Grip on wet grass is what this part is for. It is the tyre on the driven wheels of a 15.7 kg robotic mower that climbs 40% and turns on the spot, with up to 9 N m at each wheel.

Seen from the wheel's inner face outward:
- The axle is 110 mm above the ground.
- The aluminium drum gives a seat of 189 mm diameter from 2 to 37 mm, tapering by 1°. It has a flange of 193 mm, 2 mm thick, at the inner face, and ten keys, 5 mm wide and 1.2 high, that end at 30 mm.
- The wheel cover, 188.8 mm across, is screwed on afterwards. Its edge stops at 41 mm.
- The nearest fixed cover leaves a radius of 113 mm free.

It must go on by hand and not creep or come off. Sun, fertiliser and gravel paths are part of its life. Make 80,000 a year.

A tyre that is pulled on by hand, yet grips and wears well on gravel, suits TPU. It is injection moulded in one piece, 46 mm wide, with a 4 mm carcass.

The tread has 36 bars, 18 from each side, staggered so that one meets the ground every 10°. They stand 11.5 mm high and taper from 12 mm at the foot to 5 mm at the crest. That lets them dig in, shed mud and leave the mould. A notch parts each bar into two teeth, which gives more edges when the mower turns.

Thirty ribs in the bore stand 0.5 mm proud of it, all along the drum's taper. That makes them about 0.5% smaller than the drum, so the tyre goes on stretched and sits tight without glue. The drum's keys carry the torque: 9 N m at radius 95 mm is 9.5 N on each of ten slots.

The keys are why the ribs are so low. On the drum the ribs lift the bore by their own height, so the keys, 1.2 mm high, reach 0.7 mm into the slots. Ribs 2% smaller than the drum would stand about 1.9 mm proud, and the keys would end about 0.7 mm short of their slots. The price is that in strong sun, some 40 K warmer than when it was fitted, TPU outgrows so small a stretch; the keys and the lip then hold the tyre alone.

An inner lip, 4 mm thick, fills the gap between the drum's end and the cover. With the tyre stretched on the drum, 1.9 mm of it lies under the cover's edge, and 2.5 mm stays free between the bars and the nearest fixed cover; the taller ribs would leave only about 0.6 and 1 mm. Once the cover is on, the tyre can't walk off sideways.

The model, in build123d:

```python
"""Tyre. Ribs in its bore stretch it on the drum, whose keys drive it; its inner lip is caught between the drum and the wheel cover."""

import math
from build123d import *

def lean(height, draft):
    """How far a drafted wall leans over its height."""
    return abs(height) * math.tan(math.radians(draft))


def rect(x0, x1, y0, y1, r=0):
    return [(x0, y0, r), (x1, y0, r), (x1, y1, r), (x0, y1, r)]


def panel(at, length, width, r=0):
    return rect(at[0] - length / 2, at[0] + length / 2, at[1] - width / 2, at[1] + width / 2, r)


AHEAD = Location(Plane.YZ)
TYRE_W = 46
TYRE_R = 110
TREAD_R = 98.5
RIM_R = 94.5
BARS, BAR_BASE, BAR_TIP = 18, 12, 5  # from each side of the tyre; a notch parts each bar into two teeth
BAR_SPANS, NOTCH_SPANS, NOTCH_R = ((0.3, 31), (1.2, 27.5)), ((10.3, 16.2), (8.5, 18)), 103.5  # from its side, at the foot and at the crest
STAR_FLOOR, DRUM_TURN = 40.5, 29  # the lip ends 0.5 above the first, at the cover's edge; the second is the angle of the first key slot
TYRE_KEYS = 10
TYRE_GRIP_R = RIM_R - 0.5  # the ribs in the tyre's bore are 0.5% under the drum's size; taller ones would lift the slots off the drum's keys
DRUM_WEB_Z = (34, 37)


def outline(corners, z=0.0, grow=0.0):
    """A closed wire through corners (x, y, radius), counter-clockwise, moved outward by grow."""
    spots, bends = [Vector(c[0], c[1], z) for c in corners], []
    for k, spot in enumerate(spots):
        a, b = (spot - spots[k - 1]).normalized(), (spots[(k + 1) % len(spots)] - spot).normalized()
        turn = math.atan2(a.cross(b).Z, a.dot(b))
        out = Vector(a.Y + b.Y, -a.X - b.X) / (1 + a.dot(b))
        spot += out * grow
        r = max(corners[k][2] + math.copysign(1, turn) * grow, 0.3) if len(corners[k]) > 2 and corners[k][2] else 0
        back = r * math.tan(abs(turn) / 2)
        bends.append((spot - a * back, spot + (b - a).normalized() * r * (1 / math.cos(turn / 2) - 1), spot + b * back, r))
    edges = []
    for (start, middle, end, r), after in zip(bends, bends[1:] + bends[:1]):
        edges += [Edge.make_three_point_arc(start, middle, end)] if r else []
        edges.append(Edge.make_line(end, after[0]))
    return Wire(edges)


def blend(*wires):
    """A solid with straight flanks through the wires."""
    return Solid.make_loft(list(wires), ruled=True)


def pad(corners, z0, z1, draft=0.0, grow=0.0):
    """The outline extruded from z0 to z1; with draft it narrows toward z1."""
    if not draft:
        return Solid.extrude(Face(outline(corners, z0, grow)), (0, 0, z1 - z0))
    return blend(outline(corners, z0, grow), outline(corners, z1, grow - lean(z1 - z0, draft)))


def spun(shape, count, start=0):
    return [Rot(0, 0, start + 360 * k / count) * shape for k in range(count)]


def cut(*tools):
    add(list(tools), mode=Mode.SUBTRACT)


def tyre_keys(grow):
    return spun(Pos(RIM_R, 0) * pad(panel((-0.5, 0), 3.4, 5), 1, 30, 1, grow), TYRE_KEYS)


with BuildPart() as part:
    with BuildSketch(Plane.XZ):
        Polygon((RIM_R + 2.1, 0), (TREAD_R, 0), (TREAD_R, TYRE_W), (RIM_R + 0.3, TYRE_W), (RIM_R + 0.2, STAR_FLOOR + 0.5), (RIM_R - 2.5, STAR_FLOOR + 0.5),
                (RIM_R - 2.45, DRUM_WEB_Z[1]), (RIM_R - lean(DRUM_WEB_Z[1] - 2, 1), DRUM_WEB_Z[1]), (RIM_R, 2), (RIM_R + 2.05, 2), align=None)
    revolve()
    crest = math.sqrt(TYRE_R ** 2 - BAR_TIP ** 2 / 4)
    form = lambda widths, spans, radii: AHEAD * blend(*[outline(rect(-w / 2, w / 2, *span), r) for w, span, r in zip(widths, spans, radii)])
    bar = form((BAR_BASE, BAR_TIP), BAR_SPANS, (TREAD_R - 0.6, crest)) - form((BAR_BASE, BAR_BASE), NOTCH_SPANS, (NOTCH_R, TYRE_R + 0.2))
    add(spun(bar, BARS, 180 / BARS) + spun(Pos(0, 0, TYRE_W) * Rot(180, 0, 0) * bar, BARS))
    grip = blend(*[outline(rect(r, RIM_R + 1, -half, half), z) for r, half, z in ((RIM_R - 0.1, 1.2, 3), (TYRE_GRIP_R - 0.1, 1.3, 9), (TYRE_GRIP_R - 0.6, 1.6, DRUM_WEB_Z[1] + 0.5))])
    add([copy for k in range(1, 4) for copy in spun(grip, TYRE_KEYS, DRUM_TURN + 90 * k / TYRE_KEYS)])
    cut(*[Rot(0, 0, DRUM_TURN) * key for key in tyre_keys(0.05)])

result = part.part
```
